Rain-tight lid of a robot's tub, which also carries a deck. Datum: lid underside at the tub's centre, y to the rear, mm.

- Tub flange 532 x 614; M6 screws at x ±254, y −290, −100, 90, 280, and x ±85, y ±295.
- Cover the nose's top edge: y −401, 65 below datum.
- Tyres: tops 17 below datum, inner faces at x ±252. Catch some of their spray.
- Deck posts: M8 at x ±32, y 20 and 140, 750 N in all. Two beams below them, M6 at x ±205.
- Deck stays: M5 at x ±180 and ±220, y −265.5 and −165.5.
- Boxes at (−6, −215), (−147, 215), (−125, 80), (−88, −60): 16 mm lead hole, M4 at y ±45.5, ±48, ±23, ±23 from each centre.
- M12 glands: (18, −100), (43, −100), (20, 205). M6 antenna: (215, 66).
- Two M6 pull rings in front.
- 20 a year.

One sheet with two bends does it: 3 mm 5052 aluminium, laser cut with all its holes, folded and powder coated. There is no seam to leak.

The flat runs to y −312, just past the flange. From there the front drops at 34° over 112 mm, which brings its edge over the nose with about 4 mm between. The rear edge is folded down into a 16 mm lip.

At 656 mm wide the lid reaches about 75 mm over each tyre and catches part of the spray, with 17 mm of air above the tread.

The beams carry the posts. Only the last 49 mm to the flange screws is left to the sheet: 187.5 N x 49 mm on a 100 mm strip, with a section modulus of 150 mm³, gives 61 MPa. The free corners have a 5 mm radius.

The part in CadQuery (millimetres):

```python
"""Lid."""

import math
import cadquery as cq


def grid(xs, ys):
    return [(x, y) for y in ys for x in xs]


def both(size, middle=0):
    return (middle - size, middle + size)


def polar(radius, angle):
    return (radius * math.cos(math.radians(angle)), radius * math.sin(math.radians(angle)))


CLEAR = {2.5: 2.9, 3: 3.4, 4: 4.5, 5: 5.5, 6: 6.6, 8: 9, 10: 11}
GLAND_D = 12
SHEET = 3
BEND_R, CORNER_R = 4, 5
LID_W, LID_BEND_Y, LID_REAR_Y, LID_LIP, SLOPE, SLOPE_L = 656, -312, 316, 16, 34, 112
SIDE_SCREW_X, SIDE_SCREW_YS, END_SCREWS = 254, (-290, -100, 90, 280), grid(both(85), both(295))
LID_SCREWS = grid(both(SIDE_SCREW_X), SIDE_SCREW_YS) + END_SCREWS
PULL_RINGS = grid(both(222), (-66,))
BEAM_BOLT_X = 205
JUNCTION_AT = (-6, -215)
JUNCTION_BOX = (65, 115, 55)
NAVIGATION_AT, NAVIGATION_BOX = (-147, 215), (80, 120, 55)
SOUNDER_AT, SOUNDER_BOX = (-125, 80), (60, 70, 45)
STOP_AT = (-88, -60)
STOP_BOX = (60, 70, 92)
LID_BOXES = [(JUNCTION_AT, JUNCTION_BOX), (NAVIGATION_AT, NAVIGATION_BOX), (SOUNDER_AT, SOUNDER_BOX), (STOP_AT, STOP_BOX)]
BOX_INSET = 12
BOX_LEAD_HOLE = 16
BOX_SCREWS = [(x, y + dy) for (x, y), size in LID_BOXES for dy in both(size[1] / 2 - BOX_INSET)]
LID_GLANDS = grid((18, 43), (-100,))
STOP_GLAND = (20, 205)
ANCHOR = (100, 130, 12)
ANCHOR_X = 215
ANCHOR_HOLES = grid((-35, 5), both(50))
DATA_ANTENNA_AT = (215, 66)
RAIL = 25
POST_Y = 80
POST_XS = both(32)
POST_PITCH = 120
POSTS = grid(POST_XS, both(POST_PITCH / 2, POST_Y))
STRUT_RAIL_Y = -135
STRUT_Y = STRUT_RAIL_Y - RAIL / 2
ANCHOR_Y = STRUT_Y - SHEET - ANCHOR[1] / 2
ANCHOR_SCREWS = [(side * (ANCHOR_X + x), ANCHOR_Y + y) for side in (-1, 1) for x, y in ANCHOR_HOLES]
BEAM_BOLTS = grid(both(BEAM_BOLT_X), both(POST_PITCH / 2, POST_Y))
LID_SLOPE = cq.Workplane(
    cq.Plane(origin=(0, LID_BEND_Y, SHEET / 2), xDir=(1, 0, 0), normal=(0, *polar(1, 90 + SLOPE)))
).workplane(offset=SHEET / 2)

run, drop = polar(SLOPE_L, SLOPE)
middle, top = SHEET / 2, cq.Workplane("XY", origin=(0, 0, SHEET))
mitre = middle * math.tan(math.radians(SLOPE / 2))
end_y, end_z = LID_BEND_Y - run, middle - drop
out_y, out_z = polar(middle, 90 + SLOPE)

# The bent sheet, with the inner radius BEND_R at each bend
part = (
    cq.Workplane("YZ")
    .polyline([
        (LID_REAR_Y, SHEET - LID_LIP),
        (LID_REAR_Y, SHEET),
        (LID_BEND_Y - mitre, SHEET),
        (end_y + out_y, end_z + out_z),
        (end_y - out_y, end_z - out_z),
        (LID_BEND_Y + mitre, 0),
        (LID_REAR_Y - SHEET, 0),
        (LID_REAR_Y - SHEET, SHEET - LID_LIP),
    ])
    .close()
    .extrude(LID_W / 2, both=True)
)
part = part.edges("|X").edges(">Z").fillet(BEND_R + SHEET)
part = part.edges("|X").filter(lambda edge: abs(edge.Center().z) < 1e-3).fillet(BEND_R)

# The free corners of a bent sheet.
part = part.edges("%LINE").filter(lambda edge: abs(edge.Length() - SHEET) < 1e-3).fillet(CORNER_R)

for plane, spots, d in [
    (top, LID_SCREWS + BEAM_BOLTS + [DATA_ANTENNA_AT], CLEAR[6]),
    (top, POSTS, CLEAR[8]),
    (top, ANCHOR_SCREWS, CLEAR[5]),
    (top, BOX_SCREWS, CLEAR[4]),
    (top, [spot for spot, _ in LID_BOXES], BOX_LEAD_HOLE),
    (top, LID_GLANDS + [STOP_GLAND], GLAND_D + 0.3),
    (LID_SLOPE, PULL_RINGS, CLEAR[6]),
]:
    part = part.copyWorkplane(plane).pushPoints(spots).hole(d, SHEET)

result = part
```
